To hide the screw in a toy propeller's hub, a small cap snaps on by hand, stays on at 5,700 rpm and comes off with a fingernail. The hub is a 9 mm ball cut flat 1.8 mm above its centre; from that rim a well 6.5 mm in diameter, with two flats 6 mm apart, goes down 3.7 mm to a floor with a screw head 2.6 mm across and 1.2 mm high. Below each flat's lip, 2.5 mm under the rim, a window 2.4 mm wide opens out to 3.5 mm from the axis, and on the rim above the flats a moulding stub up to 1.8 mm wide and 0.5 mm high may remain. Midway between the flats, two notches in the rim, 4 mm wide and 0.7 mm deep, let a fingernail under the cap. Four go on each craft, which makes 400,000 a year.

The cap completes the hub's ball, so it is a dome 2.7 mm high, hollowed to a 1 mm crown so that it doesn't sink.

Two prongs, 2.2 mm wide and 0.7 mm thick at the root, go down along the flats. Their barbs catch about 0.3 mm under the lips. With the barb 2.8 mm from the root, the strain on fitting is 1.5 x 0.7 x 0.3 / 2.8² = 4 %, which polypropylene stands many times. The barbs enter on 30 degrees and let go on 45, so removal takes more force than fitting, but no tool.

Two pads between the prongs centre the cap in the round part of the well. Pockets 0.6 mm high in the rim clear the hub's moulding stubs. The part is injection moulded, with two slides for the barbs.

CAD program (FreeCAD, mm):

```python
"""Hub cap, dome up. The centre of the hub's ball lies at z = 50, and the rim at z = 51.8. The barbs go in on 30 degrees and let go on 45."""

import math
import FreeCAD as App
import Part
from FreeCAD import Vector

PLAY = 0.1  # between mouldings
HUB_R = 4.5
HUB_Z = 50
CAP_RISE, CAP_SEAT_D, CAP_SEAT_W, CAP_HOLLOW_D, CAP_PILOT = 1.8, 6.5, 6, 4.4, 1.8  # the cap's rim lies above the ball's middle
HUB_TOP = HUB_Z + CAP_RISE
PRONG_W, PRONG_T, PRONG_L, PRONG_BARB, PRONG_LIP = 2.2, 0.7, 3.55, 0.3, 2.5  # two prongs snap under lips in the hub
STUB_W, STUB_H = 2, 0.6  # room in the cap's rim for the stub of the propeller's gate
ORIGIN, UP = Vector(0, 0, 0), Vector(0, 0, 1)


def slope(degrees):
    return math.tan(math.radians(degrees))


def bar(corners, length):
    """A polygon of (y, z) corners, extruded along x and centred on x = 0."""
    points = [Vector(-length / 2, y, z) for y, z in corners]
    return Part.Face(Part.makePolygon(points + points[:1])).extrude(Vector(length, 0, 0))


def stub_room():
    return Part.makeBox(STUB_W, HUB_R, STUB_H, Vector(-STUB_W / 2, CAP_SEAT_W / 2 - 0.05, HUB_TOP))


flat, lip, tip = CAP_SEAT_W / 2, HUB_TOP - PRONG_LIP, HUB_TOP - PRONG_L
face, crest = flat - 0.05, flat + PRONG_BARB
prong = [(face, HUB_TOP), (face, lip + 0.05), (crest, lip - PRONG_BARB), (face - 0.08, tip), (face - PRONG_T + 0.15, tip), (face - PRONG_T, HUB_TOP)]

# pilots, drafted toward the rim
foot, grow = HUB_TOP - CAP_PILOT, CAP_PILOT * slope(2)
pilot_r, pilot_y = CAP_SEAT_D / 2 - PLAY, (PRONG_W + 0.2) / 2
pilots = Part.makeCone(pilot_r, pilot_r + grow, CAP_PILOT, Vector(0, 0, foot))
pilots = pilots.common(bar([(-pilot_y, foot), (pilot_y, foot), (pilot_y + grow, HUB_TOP), (-pilot_y - grow, HUB_TOP)], 2 * HUB_R))

# dome
cap = Part.makeSphere(HUB_R, Vector(0, 0, HUB_Z)).rotated(ORIGIN, UP, 45)
cap = cap.common(Part.makeBox(4 * HUB_R, 4 * HUB_R, 2 * HUB_R, Vector(-2 * HUB_R, -2 * HUB_R, HUB_TOP)))
for angle in (0, 180):
    cap = cap.cut(stub_room().rotated(ORIGIN, UP, angle))
cap = cap.fuse(pilots).removeSplitter()

# hollow, with a rounded corner under the roof
hollow, roof, radius = CAP_HOLLOW_D / 2, HUB_Z + HUB_R - 1, 1.2
axis_foot, wall_foot = Vector(0, 0, foot), Vector(hollow, 0, foot)
corner, axis_roof = Vector(hollow - 0.1, 0, roof), Vector(0, 0, roof)
down, inward = (wall_foot - corner).normalize(), Vector(-1, 0, 0)
half = down.getAngle(inward) / 2
bisector = (down + inward).normalize()
arc_start = corner + down * (radius / math.tan(half))
arc_middle = corner + bisector * (radius / math.sin(half) - radius)
arc_end = corner + inward * (radius / math.tan(half))
outline = Part.Wire([
    Part.makeLine(axis_foot, wall_foot),
    Part.makeLine(wall_foot, arc_start),
    Part.Arc(arc_start, arc_middle, arc_end).toShape(),
    Part.makeLine(arc_end, axis_roof),
    Part.makeLine(axis_roof, axis_foot),
])
cap = cap.cut(Part.Face(outline).revolve(ORIGIN, UP, 360))

for side in (1, -1):
    cap = cap.fuse(bar([(side * y, z) for y, z in prong], PRONG_W))

result = cap.removeSplitter()
Part.show(result)
```
